- What it does: a bearing for the idler axle of a small tracked robot. Two work on each axle, in separate plates.
- Seat: an 11 mm square hole through a 4 mm ABS plate.
- Axle: 4 mm steel, 60 rpm, dry and without upkeep.
- Radial load: up to 27 N at the outer bearing.
- End faces: a 7 mm nylon sleeve or a 9 mm steel washer, turning with the axle, runs against the plate's exposed side and pushes the bearing into its seat.
- Neighbours on that side: nuts or screw heads centred 9.5 mm either side of the axle. The nuts have a flat toward the axle, which leaves 12 mm between them. The heads are countersunk, 7.2 mm wide, and stand proud: their rims leave 11.8 mm, but start 1.1 mm above the plate, and the heads taper below that.
- It must stay put while the frame is being assembled.
- 20,000 a year.

Acetal runs dry on steel, and the load is light: 27 N over 4 × 4.2 mm, the bore's length between its chamfers, is 1.6 MPa. So a moulded plug can be seat and bearing in one.

The body is 10.8 mm square and drops into the hole freely. Eight small ribs stand 0.1 mm beyond the hole on each side and crush as it is pressed in. That grips despite moulding tolerance, where a plain press fit would be loose or split the plate. The ribs run out in a lead-in.

A flange 11.8 mm square and 0.8 mm thick stops the plug and gives sleeve or washer a plastic face to run on. It laps the hole by 0.4 mm a side and still passes between the nuts' flats, with 0.1 mm to spare at each. Beside screw heads it stays 0.3 mm below their rims.

The bore is 4.2 mm. Four pockets from the back leave walls of about 1 mm, so the plug cools evenly and the bore stays round. Parted under the flange, no slides.

CAD program (build123d, mm):

```python
"""Axle insert. The idler's bearing: a cored square plug that is pressed into a plate up to its flange; the axle's sleeve or washer keeps it there."""

from build123d import *

PLATE_T = 4
SQUARE = 11
SQUARE_PLAY, SQUARE_CORNER = 0.2, 0.5  # of what plugs into a square hole
PLUG_IN = SQUARE - SQUARE_PLAY
CRUSH, CRUSH_RIB_R, CRUSH_LEAD = 0.2, 0.5, 1  # a moulded press fit grips on ribs, by twice the moulding tolerance
LEAD_IN = 0.3
INSERT_BORE, INSERT_RIB_SPACING, INSERT_POCKET_L = 4.2, 6, 3.5
CORE_WALL, CORE_RIB, CORE_CORNER = 1.2, 1, 0.4  # of the insert's pockets
INSERT_FLANGE, INSERT_FLANGE_T, INSERT_FLANGE_CORNER = 11.8, 0.8, 0.8
HANGING = (Align.CENTER, Align.CENTER, Align.MAX)


def pockets_sketch(side, bore):
    """Four pockets that core a square plug round its bore."""
    with BuildSketch() as pockets:
        Rectangle(side - 2 * CORE_WALL, side - 2 * CORE_WALL)
        Circle(bore / 2 + CORE_RIB, mode=Mode.SUBTRACT)
        for turn in (0, 90):
            Rectangle(side, CORE_RIB, rotation=turn, mode=Mode.SUBTRACT)
        fillet(pockets.vertices(), CORE_CORNER)
    return pockets.sketch


def crush_rib(length):
    """Hangs from z = 0, and runs out in a lead-in."""
    with BuildPart() as rib:
        Cylinder(CRUSH_RIB_R, length, align=HANGING)
        chamfer(rib.edges().sort_by(Axis.Z)[0], CRUSH_LEAD, CRUSH_RIB_R / 2, reference=rib.faces().filter_by(GeomType.CYLINDER)[0])
    return rib.part


def mouths(part, diameter):
    """The rims of all round holes of that diameter."""
    return part.edges().filter_by(GeomType.CIRCLE).filter_by(lambda e: abs(e.radius - diameter / 2) < 0.001)


rib = crush_rib(PLATE_T - LEAD_IN)
with BuildPart() as insert:
    with BuildSketch():
        RectangleRounded(PLUG_IN, PLUG_IN, SQUARE_CORNER)
    extrude(amount=-PLATE_T)
    chamfer(insert.edges().group_by(Axis.Z)[0], LEAD_IN)
    with PolarLocations((SQUARE + CRUSH) / 2 - CRUSH_RIB_R, 4), GridLocations(0, INSERT_RIB_SPACING, 1, 2):
        add(rib)
    with BuildSketch():
        RectangleRounded(INSERT_FLANGE, INSERT_FLANGE, INSERT_FLANGE_CORNER)
    extrude(amount=INSERT_FLANGE_T)
    Hole(INSERT_BORE / 2)
    chamfer(mouths(insert, INSERT_BORE), LEAD_IN)
    extrude(Plane.XY.offset(-PLATE_T) * pockets_sketch(PLUG_IN, INSERT_BORE), amount=INSERT_POCKET_L, mode=Mode.SUBTRACT)

result = insert.part
```
